- Removable service panel on the back of a robot's pedestal; every outside cable and air line plugs in here.
- Datum: pedestal centreline (y) and table (height).
- Window to close: y ±42, heights 36 to 206. Over y ±25 a pocket in its sill reaches down to height 25; over y ±20 it runs on upward as the harness's slot, which the bracket covers. M4 threads at y ±48, heights 30, 116 and 202.
- Keep clear: a bracket from height 209 up, and an earth screw with a 7.6 mm washer at y 59, height 55.
- Power connector: 35 x 66 mm cutout, M4 screws on 32 x 83, flange 43 x 93.
- Signal connector: M16.
- Air unions: two M10 (12 mm hexagon), two M12 (14 mm).
- Two D-subs: 22 x 12 mm cutout, screws 25 mm apart, flange 31 mm wide.
- Behind it: an earth lead on M4 and a plug bracket with two M4 threads 24 mm apart.
- Plugs are pulled by hand, often. 800 panels a year.

This is a flat plate full of cutouts, so laser-cut DC01 suits it: the cutouts come in one pass, with no tooling, and only the holes for clinch nuts are drilled. At 2 mm it takes self-clinching nuts for the power connector's four screws and the earth lead, so nobody has to hold those nuts from behind.

It measures 108 x 184 mm, from height 24 to 208. That overlaps the window's sides and the pocket in its sill, stays 1 mm under the bracket and leaves the earth screw's washer free. Where the harness's slot runs up out of the window, that 1 mm stays open: a slit 40 mm long, too narrow for a finger.

The power connector is the largest item. Moving it 10 mm off centre frees a column on the other side for the signal connector and the four unions, 22 mm apart. The D-subs sit side by side at the bottom, 36 mm apart, which leaves 5 mm between their flanges.

The panel is powder coated, but the earth point is masked, since paint there would break the contact.

The part in build123d (millimetres):

```python
"""Rear panel."""

from build123d import *

CLEAR = {2.5: 2.9, 3: 3.4, 4: 4.5, 5: 5.5, 6: 6.6, 8: 9}
CLINCH = {3: (4.2, 6.3, 1.5), 4: (5.4, 7.9, 2)}


def grid(dx, dy, x=0, y=0):
    """The four corners of a rectangle about x, y."""
    return [(x + i * dx / 2, y + j * dy / 2) for i, j in ((-1, -1), (1, -1), (1, 1), (-1, 1))]


PANEL_SCREWS = [(s * 48, z) for s in (-1, 1) for z in (30, 116, 202)]  # y, height above the table
PANEL_T, REAR_PANEL_W, REAR_PANEL_Z = 2, 108, (24, 208)
POWER_AT, POWER_CUTOUT, POWER_HOLES = (10, 110), (35, 66), (32, 83)  # heavy-duty connector, size 10B
SIGNAL_AT, SIGNAL_THREAD = (-28, 194), 16
AIR = {4: (10, 12), 6: (12, 14)}  # tube: thread, hexagon
REAR_AIR = {4: [(-29, 170), (-29, 148)], 6: [(-29, 126), (-29, 104)]}
REAR_DSUBS = [(-18, 53), (18, 53)]
DSUB_CUTOUT, DSUB_PITCH = (22, 12), 25  # IEC 60807 D-sub, shell size E, mounted from the front
EARTH_AT = (36, 70)  # its terminal stays clear of the window's cast edge
PLUG_BRACKET, PLUG_BRACKET_AT = dict(t=2, w=50, foot=20, tongue=35, row=25, step=12, holes=24, screws=12), (5, 158)  # behind the panel
PLATE_CORNER = 4


def above(points, z):
    return [Pos(x, y, z) for x, y in points]


def turned(*outline):
    """A solid of revolution about z from (diameter, z) points."""
    with BuildPart() as solid:
        with BuildSketch(Plane.XZ):
            Polygon(*[(d / 2, z) for d, z in outline], align=None)
        revolve(axis=Axis.Z)
    return solid.part


def plain(d, depth):
    return turned((0, 0), (d, 0), (d, -depth), (0, -depth))


def sink(cutter, places):
    """Takes a hole out of the piece in hand at each place."""
    add([place * cutter for place in places], mode=Mode.SUBTRACT)


def box_outline(u, v):
    return [(u[0], v[0]), (u[1], v[0]), (u[1], v[1]), (u[0], v[1])]


def dsub_cutout(points):
    with BuildSketch() as cutout:
        with Locations(*points):
            RectangleRounded(*DSUB_CUTOUT, 2)
            SlotCenterToCenter(DSUB_PITCH, CLEAR[3])
    return cutout.sketch


POWER_SCREWS = grid(*POWER_HOLES, *POWER_AT)
PLUG_BRACKET_SCREWS = [(PLUG_BRACKET_AT[0] + s * PLUG_BRACKET["holes"] / 2, PLUG_BRACKET_AT[1] + PLUG_BRACKET["screws"]) for s in (-1, 1)]


def rear_panel_blank():
    with BuildSketch() as blank:
        Polygon(*box_outline((-REAR_PANEL_W / 2, REAR_PANEL_W / 2), REAR_PANEL_Z), align=None)
        fillet(blank.vertices(), PLATE_CORNER)
        with Locations(*PANEL_SCREWS, *PLUG_BRACKET_SCREWS):
            Circle(CLEAR[4] / 2, mode=Mode.SUBTRACT)
        with Locations(POWER_AT):
            RectangleRounded(*POWER_CUTOUT, 2, mode=Mode.SUBTRACT)
        with Locations(SIGNAL_AT):
            Circle(SIGNAL_THREAD / 2 + 0.2, mode=Mode.SUBTRACT)
        for tube, points in REAR_AIR.items():
            with Locations(*points):
                Circle(AIR[tube][0] / 2 + 0.2, mode=Mode.SUBTRACT)
        add(dsub_cutout(REAR_DSUBS), mode=Mode.SUBTRACT)
    return blank.sketch


with BuildPart() as panel:
    extrude(rear_panel_blank(), PANEL_T)
    sink(plain(CLINCH[4][0], PANEL_T), above([*POWER_SCREWS, EARTH_AT], PANEL_T))

result = panel.part
```
